Two upright box posts, 100 x 40, hold back the outermost coil of a transformer when a short circuit pushes it outward. We need the piece that joins them at top and bottom and passes the push to the core clamps: 1,200 a year.

Datum: midway between the posts, which stand at ±78 with their broad faces to the coil. Plus is outward.

- Load: 26.5 kN outward from each post.
- Reaction: set screws at ±154 and ±178 along the piece, in lips whose inner faces lie at +8. The lips begin at ±136. Screws can bridge 0.5 to 3.5 mm.
- Clamp flanges: M12 bolts at ±163, at -11.
- Coil blocks: from ±143 to ±171, their faces at -30.5.
- Side panel: at +28.
- Height available between clamp and coil: 55, of which 30 must stay clear.

The posts are welded on and must be able to vent.

The push has to travel from the posts at ±78 to the screws at about ±166, so this is a beam bent in its own plane. I make it 20 mm S355 plate, 60 mm wide between the posts.

There the moment is 26,500 x 88 = 2.33 kN m, and the stress 2.33 x 10⁶ / (20 x 60² / 6) = 194 MPa. Allowing for the post's spread load, the section through a vent hole sees about 205 MPa.

At the ends, blocks and lips leave 38.5 mm. The tips are therefore 34 mm wide, with 2.5 mm to the blocks and 2 mm to the lips. At their root the stress is 26,500 x 25 / (20 x 34² / 6) = 172 MPa. The full-width back stops at ±133, 3 mm short of the lips.

The outline is plasma-cut, as no edge needs a fine fit; the set screws take up the difference. The bolt and vent holes are drilled in a jig to 13.5 mm.

The model, in CadQuery:

```python
"""Brace end. Joins two posts, which stand on y = 0. Its tips pass between coil blocks and jack screws, and are bolted to the clamps' flanges."""

import cadquery as cq

CLEARANCE_HOLE = {6: 8, 8: 9, 10: 11, 12: 13.5}
LEG_W = 110
STACK = 260
LEG_PITCH = 258
CLAMP_L = 840
CLAMP_GAUGE = 32  # holes in the flanges, from the back of the web
INSULATION_T = 1
CLAMP_X = STACK / 2 + INSULATION_T
GAUGE_X = CLAMP_X + CLAMP_GAUGE
FORM_T = 2
FORM_PLAY = 2
LV_BUILD, HV_BUILD, DUCT, BARRIER_T = 12, 10, 10, 1  # BUILD: half of a winding
FORM_Y = LEG_W / 2 + FORM_PLAY
LV_Y = FORM_Y + FORM_T
BARRIER_Y = LV_Y + 2 * LV_BUILD + DUCT
HV_Y = BARRIER_Y + BARRIER_T + DUCT
COIL_Y = HV_Y + 2 * HV_BUILD
POST = (100, 40)
POST_X = 78
BRACE_END_T, BRACE_END_L, BRACE_END_W, BRACE_TIP_W, BRACE_TIP_L, BRACE_BACK_L, POST_VENT_D = 20, 372, 60, 34, 45, 266, 13.5
JACK_GAP = 2
POST_Y = LEG_PITCH + COIL_Y + DUCT + POST[1] / 2
BRACE_BOLT_Y = CLAMP_L / 2 - JACK_GAP - BRACE_TIP_W / 2

tip, bolt_y, back = BRACE_END_L / 2, BRACE_BOLT_Y - POST_Y, POST[1] / 2
neck, belly, inner, outer = tip - BRACE_TIP_L, back - BRACE_END_W, bolt_y - BRACE_TIP_W / 2, bolt_y + BRACE_TIP_W / 2
half = [(neck + belly - inner, belly), (neck, inner), (tip, inner), (tip, outer), (BRACE_BACK_L / 2, outer), (BRACE_BACK_L / 2, back)]
plate = (
    cq.Workplane("XY")
    .polyline(half + [(-x, y) for x, y in reversed(half)])
    .close()
    .pushPoints([(-GAUGE_X, bolt_y), (GAUGE_X, bolt_y)])
    .circle(CLEARANCE_HOLE[12] / 2)
    .pushPoints([(-POST_X, 0), (POST_X, 0)])
    .circle(POST_VENT_D / 2)
    .extrude(BRACE_END_T / 2, both=True)
)

result = plate
```
